A coil spring presses the toe of a rocking arm down, and with it a drive wheel. This part stands inside the spring, holds its upper end and stops the arm's upward swing at 3°.

Heights are from the top of the base plate, which is 4.76 mm thick with a 6.6 mm hole on the spring's axis. The arm's pivot is 275 mm behind that axis and 36.2 mm up. The arm swings 3° each way. Its seat, 7.9 mm thick with a 16 mm hole, has its top at 56.0 mm when level.

The spring stands on the seat: 32 mm outside, 24 mm inside, 110 mm free, 80 mm as fitted, 10.8 N/mm, up to 480 N. A 34 mm cap, countersunk for an M5 x 16 screw, closes it above.

It must go together without a spring compressor. 400 a year.

The spring pushes the cap up, so the post is a tie with 480 N in it, held down from below. Mild steel bar, turned, is ample.

The cap must sit 80 mm over the seat: 56.0 + 80 = 136.0 mm of post. The upper part stays at the bar's 20.6 mm, which guides the spring with 1.7 mm of room all round.

Below, a 12 mm neck passes through the seat. As the arm swings, its hole shifts by up to 1.4 mm; the neck leaves 2 mm. The shoulder above the neck is the stop. At 3° the seat's top meets its far edge at 36.2 + 19.8 + 285.3 × tan 3° = 70.9 mm, so the neck is that long.

The lower end has an M6 thread 23 mm deep, and this replaces the compressor. With the arm down, the spring still has to be drawn in by 15.6 mm. An M6 x 25 screw reaches 20.2 mm above the plate, so it has caught over four turns before the spring presses. The top has an M5 thread for the cap.

The part in CadQuery (millimetres):

```python
"""Spring post. Guides the spring, which bears on an end cap at its top. A screw from under the base plate draws it down, and so loads the spring."""

from math import cos, radians, sin, tan
import cadquery as cq

T5 = 4.76
T8 = 7.94
T13 = 12.7
PITCH = {3: 0.5, 4: 0.7, 5: 0.8, 6: 1, 8: 1.25, 10: 1.5}
CORE = {3: 2.5, 4: 3.3, 5: 4.2, 6: 5, 8: 6.8, 10: 8.5}
LEAD_IN = 0.5
CAP_THREAD = (5, 14)
BASE_Z = 29
FLOOR_Z = BASE_Z + T5
MOUNT_Y = 248
ROCKER_X = -195
ROCKER_Z = 70
ROCKER_SWING = 3
BUFFER_AT, BUFFER_D, BUFFER_H, BUFFER_R = (86, MOUNT_Y + T13 / 2), 15, 15, 2
SPRING_AT = (80, 228)
SPRING_L = 80
SPRING_POST_D = 20.637
SPRING_POST_NECK = 12
SPRING_POST_THREAD = (6, 23)
TOE_H = 18
TOE_Z = ROCKER_Z + (FLOOR_Z + BUFFER_H - ROCKER_Z) * cos(radians(ROCKER_SWING)) + (BUFFER_AT[0] + BUFFER_D / 2 - BUFFER_R - ROCKER_X) * sin(radians(ROCKER_SWING))
SPRING_Z = TOE_Z + TOE_H + T8
SHOULDER_Z = ROCKER_Z + (SPRING_Z - ROCKER_Z) / cos(radians(ROCKER_SWING)) + (SPRING_AT[0] + SPRING_POST_D / 2 - ROCKER_X) * tan(radians(ROCKER_SWING))
SPRING_POST_L, SPRING_NECK_L = SPRING_Z + SPRING_L - FLOOR_Z, SHOULDER_Z - FLOOR_Z


def drill_depth(m, depth):
    return depth + 3 * PITCH[m]


def blind_thread(m, depth):
    """Thread of this depth, down from the origin, with the tap drill's hole and point beyond it."""
    core, floor = CORE[m] / 2, drill_depth(m, depth)
    return (
        cq.Workplane("XZ")
        .polyline([(0, 0), (0, -floor - core / tan(radians(59))), (core, -floor), (core, -depth), (m / 2, -depth), (m / 2, 0)])
        .close()
        .revolve(360, (0, 0, 0), (0, 1, 0))
    )


post = (
    cq.Workplane("XY")
    .circle(SPRING_POST_NECK / 2)
    .extrude(SPRING_NECK_L)
    .union(
        cq.Workplane("XY", origin=(0, 0, SPRING_NECK_L))
        .circle(SPRING_POST_D / 2)
        .extrude(SPRING_POST_L - SPRING_NECK_L)
    )
    .faces("<Z or >Z")
    .edges()
    .chamfer(LEAD_IN)
    .cut(blind_thread(*SPRING_POST_THREAD).rotate((0, 0, 0), (1, 0, 0), 180))
    .cut(blind_thread(*CAP_THREAD).translate((0, 0, SPRING_POST_L)))
)

result = post
```
